On a food delivery robot the highest tray carries 10 kg of dishes, must hold half a litre of spilled liquid, and takes a 50 N hand on its rear rim, 215 mm behind the middle. The datum is the centre of the top face of the pan it rests on (x sideways, y rearward), which is 394 mm by 200 mm in y, with M3 threads at (±140, ±86). A screen housing 200 mm wide stands in its front from y -180 to -141, from 17.5 mm below the datum to 111.5 mm above, with a bracket behind it to y -137 and a pod overhanging rearward from 13.5 mm up; the tray should seem to grow into this housing. Two uprights end 1.5 mm below the datum at x ±197 to ±217, and 4.5 mm leads run from them to the housing, out of sight. Yearly need: 200.

A dish that a screen housing interrupts needs its own front wall. I run a dam as high as the rim across the tray at y -122, behind the housing's notch, so that the 10 mm deep dish stays closed and holds about 1.1 litres. The four screws pass through its floor, so they are bedded in neutral silicone; dry, they would let a spill through. The rim stands 12.5 mm above the pan, which clears the pod by 1 mm.

The front is flat and starts at y -180 at its foot, in line with the housing's face. The rim sweeps up on both sides of the housing to 89.5 mm above the pan, where the draft has taken the front 5.6 mm behind that face. The notch is 202 mm wide, 1 mm clear on each side.

ABS formed over a raised tool, with a 2.5 mm wall and 3 degrees of draft, gives this shape in one piece with a hollow rim, where the leads lie hidden. A hand on the rear rim acts 115 mm beyond the pan: 5.8 N m, or 16 MPa in the floor alone, before the rim helps.

The model, in CadQuery:

```python
"""Top tray. The origin lies at its lower edge, 17.5 mm below the top face of the pan. The header is the screen housing."""

import math
import cadquery as cq

WALL = 2.5  # formed ABS shells
DRUM_R = 260
RACK_R, RIM_EDGE, FLOOR_EDGE, DRAFT = 225, 5, 3, 3
TOP_Z = 856
TRAY_H = 30
TRAY_DEEP = 10
TRAY_FLOOR_R = 202
FRONT_Y, FRONT_CORNER, FRONT_WALL_T, POCKET_CORNER = -180, 24, 24, 12  # flat front of the top tray
SWEEP_FOOT_Y, SWEEP_TOP_Y, SWEEP_Z, SWEEP_FOOT_R, SWEEP_TOP_R = -120, -158, 963, 75, 24  # its rim sweeps up to the header
TRAY_SCREWS = [(x, y) for x in (-140, 140) for y in (-86, 86)]
DAM_Y = -122
BEND_R = 2
HEAD_W = 200
HEAD_TOP = 985
HEAD_PLAY = 1
HEAD_H = HEAD_TOP - TOP_Z
HEAD_Y, FACE_DEEP, BACK_DEEP = FRONT_Y, 12, 27
HEAD_BACK_Y = HEAD_Y + FACE_DEEP + BACK_DEEP
BRIDGE_T = 2
HEAD_NOTCH_Y = HEAD_BACK_Y + BRIDGE_T + BEND_R
CLEAR = {3: 3.4, 4: 4.5, 5: 5.5, 6: 6.6, 8: 9, 12: 12.5}  # clearance holes
SINK_D = 6.72


def tan(degrees):
    return math.tan(math.radians(degrees))


def outline(points):
    """A polygon; a third number rounds that corner."""
    corners = [p[:2] for p in points]
    sketch = cq.Sketch().polygon(corners + corners[:1])
    for p in points:
        if len(p) > 2:
            nearest = cq.selectors.NearestToPointSelector((p[0], p[1], 0))
            sketch = sketch.vertices(nearest).fillet(p[2]).reset()
    return sketch


def across(points, half_width):
    """An outline in the YZ plane, extruded to both sides of the middle."""
    return cq.Workplane("YZ", origin=(-half_width, 0, 0)).placeSketch(outline(points)).extrude(2 * half_width)


def flat_fronted(r, front, corner, z):
    """A circle with a flat front and rounded corners, at height z."""
    x = math.sqrt((r - corner) ** 2 - (front + corner) ** 2)  # centre of the corner
    end_x, end_y = x * r / (r - corner), (front + corner) * r / (r - corner)
    return (
        cq.Workplane("XY", origin=(0, 0, z))
        .moveTo(-x, front)
        .lineTo(x, front)
        .tangentArcPoint((end_x, end_y), relative=False)
        .threePointArc((0, r), (-end_x, end_y))
        .tangentArcPoint((-x, front), relative=False)
        .close()
    )


def dam_form(wall):
    """A ledge as high as the rim closes the dish behind the header's notch."""
    foot, floor, top, back = DAM_Y - wall + wall * tan(DRAFT), TRAY_H - TRAY_DEEP - wall, TRAY_H - wall, FRONT_Y + FRONT_WALL_T / 2
    section = [(back, floor - 1), (foot + TRAY_DEEP, floor - 1), (foot + TRAY_DEEP, floor), (foot, floor, FLOOR_EDGE + wall), (foot - TRAY_DEEP * tan(DRAFT), top, RIM_EDGE - wall), (back, top)]
    return across(section, RACK_R).intersect(cq.Workplane("XY").circle(TRAY_FLOOR_R + TRAY_DEEP).extrude(TRAY_H))


def top_tray_form(wall=0, past=0):
    floor, crest = TRAY_H - TRAY_DEEP - wall, SWEEP_Z - TOP_Z
    grow, shrink = past * tan(DRAFT) - wall, wall - wall * tan(DRAFT)
    form = flat_fronted(RACK_R + grow, FRONT_Y - grow, FRONT_CORNER + grow, -past).extrude(crest + past + 10, taper=DRAFT)

    # the air above the sweeping rim, a wall lower and further forward for the inside
    slope = math.atan2(crest - TRAY_H, SWEEP_FOOT_Y - SWEEP_TOP_Y)
    forward = wall * math.tan(slope / 2)
    air = [
        (DRUM_R, TRAY_H - wall),
        (SWEEP_FOOT_Y - forward, TRAY_H - wall, SWEEP_FOOT_R + wall),
        (SWEEP_TOP_Y - forward, crest - wall, SWEEP_TOP_R - wall),
        (-DRUM_R, crest - wall),
        (-DRUM_R, 2 * crest),
        (DRUM_R, 2 * crest),
    ]
    form = form.cut(across(air, DRUM_R))

    pocket = flat_fronted(TRAY_FLOOR_R + shrink, FRONT_Y + FRONT_WALL_T - shrink, POCKET_CORNER + shrink, floor)
    form = form.cut(pocket.extrude(crest, taper=-DRAFT))
    form = form.edges().filter(lambda e: e.BoundingBox().zmin > TRAY_H - wall - 1).fillet(RIM_EDGE - wall)
    form = form.edges().filter(lambda e: abs(e.BoundingBox().zmax - floor) < 0.01).fillet(FLOOR_EDGE + wall)
    return form.union(dam_form(wall))


tray = top_tray_form().cut(top_tray_form(WALL, 5))

# the header stands in this notch
notch = cq.Workplane("XY").box(HEAD_W + 2 * HEAD_PLAY, HEAD_W, 3 * HEAD_H).translate((0, HEAD_NOTCH_Y - HEAD_W / 2, 0))
tray = tray.cut(notch)

tray = (
    tray.copyWorkplane(cq.Workplane("XY", origin=(0, 0, TRAY_H - TRAY_DEEP)))
    .pushPoints(TRAY_SCREWS)
    .cskHole(CLEAR[3], SINK_D, 90, 2 * WALL)
)

result = tray
```
